- Carries the servo motor that drives a robot's shoulder by toothed belt, and lets the fitter tension that belt.
- Datum: the shoulder axis, seen from the motor's side; x forward (to the right), z up, in mm.
- Motor: 2.9 kg, 80 square, axis at x 8, z −132. Pilot Ø70, four M6 on Ø90. Its screws can be reached only from behind its flange.
- Casting: four bosses with M5 threads at (−41, −98), (−46, −70), (46, −70) and (20, −82). Their faces lie in one plane with the motor's front face.
- A reducer flange of Ø142, centred on the datum, stands at the same depth.
- Under the plate, the casting's floor lies at z −173 from 33 mm out on either side; between, the top of the robot's column lies at z −176.
- Belt pull: 7.2 N·m peak on a 22 mm pulley radius, about 320 N, towards the datum.
- Dry, behind a sealed cover.
- 1,000 needed each year.

Motor and bosses share one plane, so a flat plate bridges them without a bend. It is laser cut from S235, tapped and zinc plated.

The motor's screws come from behind, so the plate itself must hold the M6 threads. That sets its thickness at 6 mm, one thread diameter. Steel suits threads this short better than aluminium.

The motor hangs almost straight below the shoulder axis. Four upright slots, 5.5 mm wide with 3 mm of travel, therefore move it ±1.5 mm nearly along the belt. The outline's lower corner at x 48 stands at z −169, 1.5 mm higher than the one at x −32. Were they level, the lower edge would meet the casting's floor at x 33, and the last 0.3 mm downward would be lost. The raised corner leaves about 0.6 mm there with the plate at its lowest.

The upper edge is cut to an arc of Ø149 about the shoulder axis. That clears the reducer by 3.5 mm, and still by 2 mm with the plate at the top of its slots. The two horns beside the arc reach the upper bosses.

A Ø70.3 hole centres the motor on its pilot.

CAD program (CadQuery, mm):

```python
"""Motor plate of the shoulder joint (J2), seen from the motor's side.

X is forward and Y is up; the shoulder axis, the brief's datum, is at (0, 400). The face at Z = 6 lies on the motor and the bosses.
"""

import math
import cadquery as cq

SHOULDER_HEIGHT = 400
CLEAR = {3: 3.4, 4: 4.5, 5: 5.5, 6: 6.6, 8: 9}


def ring(pcd, count, at=(0, 0), phase=0.5):
    """Evenly spaced spots on a circle; phase is the first one's part of a step."""
    turns = [2 * math.pi * (k + phase) / count for k in range(count)]
    return [(at[0] + pcd / 2 * math.cos(t), at[1] + pcd / 2 * math.sin(t)) for t in turns]


M750 = {"pilot": 70, "pcd": 90, "screw": 6, "screws": 4}
R32 = {"d": 142}
BELTS = {"J2": {"pitch": 5, "small": 28, "large": 38, "length": 430}}


def centres(pitch, small, large, length):
    """Distance between the shafts that a belt of stock length gives."""
    span = length - pitch * (small + large) / 2
    step = pitch * (large - small) / math.pi
    return (span + math.sqrt(span**2 - 2 * step**2)) / 4


J2_MOTOR_X = 8
J2_MOTOR = (J2_MOTOR_X, SHOULDER_HEIGHT - math.sqrt(centres(**BELTS["J2"]) ** 2 - J2_MOTOR_X**2))
J2_PLATE_SCREWS = [(-41, 302), (-46, 330), (46, 330), (20, 318)]


def rounded(corners, thick):
    """A plate through (u, v, corner radius), counter-clockwise."""
    plate = cq.Workplane("XY").polyline([corner[:2] for corner in corners]).close().extrude(thick)
    for u, v, radius in corners:
        if radius:
            plate = plate.edges("|Z").edges(cq.selectors.NearestToPointSelector((u, v, thick / 2))).fillet(radius)
    return plate


J2_AXIS = (0, SHOULDER_HEIGHT)
HEAVY_PLATE = M750["screw"]

x, z = J2_MOTOR
# the lower corner in front is higher, to clear the casting's floor at the bottom of the slots' travel
outline = [(x - 40, z - 38.5, 10), (x, z - 42, 60), (x + 40, z - 37, 10), (x + 40, 308, 20), (57, 340, 6), (-57, 340, 6), (-48, 294, 8), (x - 40, 280, 10)]

result = (
    rounded(outline, HEAVY_PLATE)
    .copyWorkplane(cq.Workplane("XY", origin=(0, 0, HEAVY_PLATE)))
    .pushPoints([J2_AXIS])
    .circle((R32["d"] + 7) / 2)
    .cutBlind(-HEAVY_PLATE)
    .pushPoints(J2_PLATE_SCREWS)
    .slot2D(3 + CLEAR[5], CLEAR[5], 90)
    .cutBlind(-HEAVY_PLATE)
    .pushPoints([J2_MOTOR])
    .hole(M750["pilot"] + 0.3)
    .pushPoints(ring(M750["pcd"], M750["screws"], J2_MOTOR))
    .hole(M750["screw"])
)
```
